- Clamps a trimmer's plastic debris guard to the machine's main tube.
- Datum: the tube's axis.
- Tube: aluminium, 26 mm outside.
- Guard: lies under the tube in a half-round saddle. Its flat top is 0.25 mm below the axis, 63 mm wide across the tube and 25 mm long along it.
- Two M5 screws pass down at 22 mm either side of the axis into nuts in the guard.
- The screws must squeeze the tube, not just close the joint.
- A 50 N knock on the guard's edge, 220 mm to the side, tries to turn it round the tube with 11 N·m.
- Wet grass, soil and vibration.
- 40,000 a year.

The strap pulls the tube into the guard's saddle, so it is a half-round band with two flat ears. Steel sheet, DC01, 2 mm thick, is blanked, formed and pierced, then zinc-plated against wet grass.

The band follows the tube's 13 mm radius. The ears stand 0.25 mm above the axis, which leaves 0.5 mm to the guard's top. The screws close that gap and press the tube from both sides.

The strap is 18 mm wide and 58 mm long, so it stays within the guard's saddle. The 5.5 mm holes lie 22 mm from the axis and leave about 4 mm of metal to the ears' ends. The bends between band and ears are rounded, with 2 mm inside radius.

The ears bend as the gap closes, which limits the squeeze. Whether the grip holds 11 N·m must be tested. If it slips, tightening the screws further adds little, as the closed ears then press on the guard instead of the tube, and a turned guard leaves the user open to stones. The band's top must then get a 4.9 mm hole for a 4.8 mm steel blind rivet into the tube's wall, before the strap goes into production. The rivet would carry at most 11 N·m / 13 mm, about 850 N, and the guard could still be unscrewed from the strap. The machine's drive shaft turns inside the tube, 7.5 mm from its wall, and an unset rivet can reach it. The tube must therefore be drilled while empty, and the rivet set after the shaft's bushes are pushed in but before the shaft, with its set end clear of the shaft.

The part in CadQuery (millimetres):

```python
"""Guard strap."""

import cadquery as cq

tube_d = 26
strap_w = 18
strap_t = 2
strap_gap = 0.25
strap_screw = 22


def strap_form(t):
    """What lies under a strap's inner face, or under its outer one at t = strap_t."""
    top = strap_gap + t
    side = cq.Workplane("XZ", origin=(0, strap_w, 0))
    flat = side.center(0, top - 15).rect(160, 30).extrude(2 * strap_w)
    return (
        side.circle(tube_d / 2 + t)
        .extrude(2 * strap_w)
        .union(flat)
        .edges(cq.selectors.BoxSelector((-tube_d, -1, top - 0.1), (tube_d, 1, top + 0.1)))
        .fillet(4 - t)
    )


reach = strap_screw + 7

outline = (
    cq.Workplane("XY")
    .box(2 * reach, strap_w, tube_d, centered=(True, True, False))
    .edges("|Z")
    .fillet(6)
)
screw_holes = (
    cq.Workplane("XY")
    .pushPoints([(-strap_screw, 0), (strap_screw, 0)])
    .circle(5.5 / 2)
    .extrude(6)
)

result = strap_form(strap_t).cut(strap_form(0)).intersect(outline).cut(screw_holes)
```
